This is the core of a robot vacuum cleaner's drive wheel, 100,000 a year, onto which a soft tyre of 56 mm bore and 16 mm width is moulded. Distances run from the wheel's middle plane toward the gearbox: the steel axle, 5.96 mm thick with two flats 4 mm across, ends at -4 mm with an M2 thread and a 7 mm washer, and its flats end in a shoulder at 4.5 mm. The gearbox's bearing boss, 14 mm across, begins at 5 mm and the gearbox face is at 9 mm. A pin boss on that face, 4.4 mm across and 22 mm from the axle's middle line, reaches to 7 mm. The hub carries 14 N and 0.7 N m at stall, and pet hair must be kept from the bearing.

Hair reaches a bearing through the gap beside the wheel, so I leave the hub open toward the gearbox and let its rim run 3 mm past the start of the bearing boss. The rim stays 1 mm off the gearbox face and clears the pin boss by 0.8 mm.

That 1 mm still lets single hairs in, and the rim passes the bearing boss at 18 mm, too far to hold them off: with the rim alone they could wind round the axle in the 0.5 mm slot before the bearing. So the web carries a collar round the bearing boss, 15 mm inside and 18 mm outside, that ends at 8 mm like the rim. Hair then winds up on the collar; to reach the slot it would have to creep 3 mm along the boss through a gap of 0.5 mm.

I mould it in ABS, to which suitable TPE tyres bond. Rim and web are 3 mm thick, though draft thins the rim to 2.7 mm at the edge away from the gearbox, and six ribs of 1.6 mm brace the web. The central boss ends at the axle's shoulder, and the washer clamps it from the other side.

The flats are 8.5 mm long, but the bore's ends are 0.03 mm wider than they are, so it grips only their middle 5.7 mm. At 0.7 N m the pressure at their edges is about 38 MPa there, close under the 40 MPa or so at which ABS yields. It bears short stalls with little in hand; should the edges give, the bore beds down toward the full length, where the pressure is 25 MPa. The bore is 0.06 mm tight at its waist and widens by 0.6° to both ends, because two mould pins meet there. That gives a push fit without machining.

The part in CadQuery (millimetres):

```python
"""Wheel hub. About its middle plane; the rim is open toward the gearbox, and rim and collar overlap the bearing's boss."""

import math
import cadquery as cq

DRAFT = 1
RIB_DRAFT = 0.6
WALL, RIB = 3, 1.6  # rim and web, and ribs
WHEEL_W = 16
TRACK = 230
HUB_R = 28
ARM_Y = 124
AXLE_D = 6
AXLE_FLAT = 2
AXLE_ENDS = (-13, 12)
AXLE_PLAY = 0.04
AXLE_FLATS = ((AXLE_ENDS[0], -4.5), (2.2, 8))  # seats of wheel and gear


def lean(height, angle=DRAFT):
    """How far a drafted wall moves sideways over a height."""
    return abs(height) * math.tan(math.radians(angle))


WHEEL_Z = TRACK / 2 - ARM_Y  # the wheel's middle, along its axle
HUB_WAIST = sum(AXLE_FLATS[0]) / 2 - WHEEL_Z

half, web = WHEEL_W / 2, AXLE_ENDS[0] - WHEEL_Z - 0.1
floor = web + WALL
seat = AXLE_FLATS[0][1] - WHEEL_Z
rim_r = HUB_R - WALL

# rim, web, collar and boss
part = (
    cq.Workplane("XZ")
    .polyline([
        (0, web),
        (rim_r - lean(web + half), web),
        (rim_r, -half),
        (HUB_R - lean(WHEEL_W), -half),
        (HUB_R, half),
        (rim_r, half),
        (rim_r - lean(half - floor), floor),
        # collar that keeps hair from the bearing, 0.5 clear of its boss
        (9 + lean(half - floor, RIB_DRAFT), floor),
        (9, half),
        (7.5, half),
        (7.5 - lean(half - floor, RIB_DRAFT), floor),
        (5.4 + lean(half - floor), floor),
        (5.4 + lean(half - seat), seat),
        (0, seat),
    ])
    .close()
    .revolve(360, (0, 0), (0, 1))
)

# ribs, drawn at their root
rib_h = 6.5
grow = 2 * lean(rib_h, RIB_DRAFT)
rib = (
    cq.Workplane("XY", origin=((4.5 + HUB_R - 1) / 2, 0, web + 1))
    .rect(HUB_R - 1 - 4.5 + grow, RIB + grow)
    .extrude(rib_h, taper=RIB_DRAFT)
)
for angle in range(30, 360, 60):
    part = part.union(rib.rotate((0, 0, 0), (0, 0, 1), angle))

# a push fit, 0.06 tight at its waist
bore_r = (AXLE_D - AXLE_PLAY - 0.06) / 2
flat = AXLE_FLAT - 0.03
low, high = lean(HUB_WAIST - web, RIB_DRAFT), lean(seat - HUB_WAIST, RIB_DRAFT)
bore = (
    cq.Workplane("XZ")
    .polyline([(0, web), (bore_r + low, web), (bore_r, HUB_WAIST), (bore_r + high, seat), (0, seat)])
    .close()
    .revolve(360, (0, 0), (0, 1))
)
flats = (
    cq.Workplane("XZ")
    .polyline([
        (-flat - low, web),
        (flat + low, web),
        (flat, HUB_WAIST),
        (flat + high, seat),
        (-flat - high, seat),
        (-flat, HUB_WAIST),
    ])
    .close()
    .extrude(AXLE_D, both=True)
)

result = part.cut(bore.intersect(flats))
```
